- Bearing between a fixed iron tower and the sleeve that carries a lapping machine's ring gear. One sits at each end of the sleeve.
- Tower: 249.65 mm diameter, turned iron.
- Sleeve: iron, 320 mm outside, with a seat of 266 mm bore and 50 mm depth for each bush.
- The sleeve turns at 17 rpm, and now and then slides 30 mm along the tower.
- Worst radial load, on the lower bush, 18.5 kN: the main motor's full torque through the ring's pinion, 641 N m/48 mm = 13.4 kN along the pitch line, with the gear overhung.
- Grease: the upper bush gets it from a 4 mm hole in the tower, 18 mm above the bush's foot at working height. The lower one borders a grease-filled space in the sleeve.
- The same piece should serve at both ends: 120 a year.

Slow turning with some sliding suits a greased plain bush. A ball bearing would take the turning but not the 30 mm stroke. Pressure is low, 18,500/(250 x 44) = 1.7 MPa at the lower bush, and tin bronze runs well on the iron tower. Spun-cast tube is close to the final ring, so little bronze is turned to chips.

- The outside is 266.08 mm, a 0.08 mm press in the sleeve.
- The bore is 250 mm, 0.35 mm over the tower. Pressing closes it by about 0.08 mm at most, and some 0.27 mm remains for grease.
- A groove 4 mm wide and 1.5 mm deep runs round the bore at 16 to 20 mm from the foot. In the upper bush it lies over the tower's grease hole at working height, and so carries grease all round.
- The wall is 8 mm, which leaves 6.5 mm behind the groove.

The model, in CadQuery:

```python
"""Ring bush."""

import cadquery as cq

LEAD_IN = 1
BUSH_PRESS = 0.08
HOUSING_D = 250
BUSH_D = 266
BUSH_L = 50
BUSH_GROOVE = (16, 4, 1.5)

bush = (
    cq.Workplane("XY")
    .circle((BUSH_D + BUSH_PRESS) / 2)
    .circle(HOUSING_D / 2)
    .extrude(BUSH_L)
    .faces("|Z")
    .edges()
    .chamfer(LEAD_IN)
)

groove = (
    cq.Workplane("XY")
    .workplane(offset=BUSH_GROOVE[0])
    .circle(HOUSING_D / 2 + BUSH_GROOVE[2])
    .extrude(BUSH_GROOVE[1])
)

result = bush.cut(groove)
```
